The rear deck of a walk-behind lifting cart carries the steered drive wheel, two castors and ballast. Datum: the steering axis; x sideways, y rearward.

- Welded in between a bulkhead at y = −160, side walls at x = ±409 and a rear wall at y = 214 with 94 mm inside corners.
- Steering ring on top: 250 mm bore, 300 mm outside, six 11 mm holes on 276 mm, the first at the side. The drive's leg is lowered through and needs 247 mm.
- The empty cart's wheel pushes the ring upward with up to 8.3 kN.
- Castor plates below, centred at (±340, −10), with holes 90 × 90 mm apart for M10.
- Ballast above: 133 kg a side, on M16 rods at (±205, 120) and (±350, 0). Ballast below: 108 kg on M16 screws at (±145, 165).
- Water must drain from the front.
- 200 a year.

The wheel load tries to lift the ring off the deck, so the screws carry it: 8.3 kN over six is 1.4 kN each. That calls for real thread depth rather than nuts, which would be hard to reach beside the wheel. I use 15 mm S235 plate, which gives M10 one and a half diameters of thread, of which the screws use 12 mm, and M16 almost one.

The outline is laser-cut to fill the space between the walls, 818 × 374 mm. Its rear corners have a 95 mm radius, 1 mm more than the wall's inside bend, so the plate seats before welding.

The central opening is 252 mm. It passes the 247 mm leg and still leaves the ring a seat 24 mm wide. All M10 and M16 holes are drilled and tapped through, and masked when the welded chassis is powder coated. Two 20 mm drains lie near the bulkhead, at (±200, −125).

The model, in OpenSCAD:

```openscad
// Rear deck.

$fn = 192;

SIDES = [-1, 1];
BODY_HALF = 415;
BODY_REAR = 1280;
SHELL_T = 6;
SKIRT_R = 94;
INNER_HALF = BODY_HALF - SHELL_T;
DRAIN_D = 20;
DECK_DRAIN = [200, 935];
BULKHEAD_Y = 900;
DECK_T = 15;
STEER_Y = 1060;
STEER_PCD = 276;
STEER_SCREWS = 6;
CASTOR_AT = [340, 1050];
CASTOR_HOLES = [45, 45];
CORNER_RODS = [[205, 1180], [350, 1060]];
TAIL_SCREW = [145, 1225];

front = BULKHEAD_Y - STEER_Y;
rear = BODY_REAR - SHELL_T - STEER_Y;

function polar(diameter, count, start = 0) =
    [for (k = [0 : count - 1]) let (a = start + 360 * k / count) diameter / 2 * [cos(a), sin(a)]];

function corners(x, y) = [for (a = SIDES, b = SIDES) [a * x, b * y]];

module holes(diameter, points) {
    for (p = points) translate(p) circle(d = diameter);
}

// Square at the bulkhead, rounded at the rear corners.
module outline(r) {
    hull() {
        translate([-INNER_HALF, front]) square([2 * INNER_HALF, rear - r - front]);
        for (s = SIDES) translate([s * (INNER_HALF - r), rear - r]) circle(r);
    }
}

linear_extrude(DECK_T) difference() {
    outline(SKIRT_R + 1);
    holes(252, [[0, 0]]);
    holes(10, polar(STEER_PCD, STEER_SCREWS));
    holes(10, [for (s = SIDES, c = corners(CASTOR_HOLES[0], CASTOR_HOLES[1]))
        [s * CASTOR_AT[0], CASTOR_AT[1] - STEER_Y] + c]);
    holes(16, [for (s = SIDES, q = concat(CORNER_RODS, [TAIL_SCREW])) [s * q[0], q[1] - STEER_Y]]);
    holes(DRAIN_D, [for (s = SIDES) [s * DECK_DRAIN[0], DECK_DRAIN[1] - STEER_Y]]);
}
```
